A small robot arm turns on a servo that hangs under this plate. Datum: the turning axis at the plate's underside, x toward the servo's tail, in mm.

- The servo's lugs seat on the underside. Their holes, each with a slot for an M2 nut behind it, lie at x = 6.5, 14.5, 22.5 and 30.5, y = ±13.5.
- Its 22 mm horn rises to z = 5. A raised face 19.6 wide runs to x = 32.3 and rises to z = 3.
- A 25 x 38 frame, centred on the horn, turns at z = 5.
- Four posts, 9.5 across flats, support the plate from below at x = -2 and 36.1, y = ±28.575. Their M4 screws have 7.6 mm heads.
- The arm tips the plate with up to 0.66 N m.
- M2 heads are 4 mm wide and 1.6 high.
- Yearly need: 200. Indoor use.

The turning frame decides the thickness. It passes at z = 5, so a 4 mm plate leaves 1 mm of air.

The frame's corners sweep a radius of √(12.5² + 19²) = 22.7 mm. Screws at x = 6.5 fall inside that circle, so their heads are sunk 2 mm. The pairs at 22.5 and 30.5 lie outside and stay on the surface, as do the M4 heads.

One window, 0.4 mm clear all round, lets the horn and the raised face through. It leaves 28 mm of plate across the centre line. If that alone took the tipping moment, it would see 660 / (28 x 4² / 6) = 9 MPa, which solid ABS carries.

The outline, 72 x 76 mm, keeps about 9 mm from the post centres to the nearest edges. At 200 a year it is a filament print, made solid, with the servo's seat on the bed so that the seat comes out flat.

CAD program (CadQuery, mm):

```python
"""Base plate."""

import cadquery as cq

BOSS_HALF = 9.8
BOSS_END = 32.3
HORN_D = 22
PITCH = 8  # hole grid of servos and brackets
LUG_ROW = 13.5
LUG_FIRST = 6.5
LUG_ZS = [-LUG_FIRST - k * PITCH for k in range(4)]
M2_HEAD_BORE = 4.4
M4_CLEAR = 4.3
PRINTED_M2 = 2.4
GRID = 19.05
DECK_AT = (5 * GRID - 2, GRID / 2)  # centre of the deck that the posts stand on, from the yaw axis; its holes lie GRID apart
STANDOFFS = [(DECK_AT[0] + i * GRID, DECK_AT[1] + j * GRID) for i in (-5, -3) for j in (-2, 1)]
PLATE_X, PLATE_HALF, PLATE_T, PLATE_CORNERS = (-27, 45), 38, 4, (12, 6)
PLATE_PLAY, PLATE_SINK = 0.4, 2
PLATE_SCREWS = [(-z, y) for z in LUG_ZS[2:] for y in (-LUG_ROW, LUG_ROW)]
PLATE_SUNK_SCREWS = [(LUG_FIRST, y) for y in (-LUG_ROW, LUG_ROW)]


def make_base_plate():
    """The yaw axis is its Z axis; the servo hangs under it and looks up through the window."""
    return (
        cq.Workplane("XY")
        .box(PLATE_X[1] - PLATE_X[0], 2 * PLATE_HALF, PLATE_T, centered=(True, True, False))
        .translate((sum(PLATE_X) / 2, 0, 0))
        .edges("|Z and <X").fillet(PLATE_CORNERS[0])
        .edges("|Z and >X").fillet(PLATE_CORNERS[1])
        .faces(">Z").workplane(origin=(0, 0, 0))
        .circle(HORN_D / 2 + PLATE_PLAY).cutThruAll()
        .moveTo((BOSS_END + PLATE_PLAY) / 2, 0)
        .rect(BOSS_END + PLATE_PLAY, 2 * (BOSS_HALF + PLATE_PLAY)).cutThruAll()
        .pushPoints(STANDOFFS).hole(M4_CLEAR + 0.2)
        .pushPoints(PLATE_SCREWS).hole(PRINTED_M2)
        .pushPoints(PLATE_SUNK_SCREWS).cboreHole(PRINTED_M2, M2_HEAD_BORE, PLATE_SINK)
    )


result = make_base_plate()
```
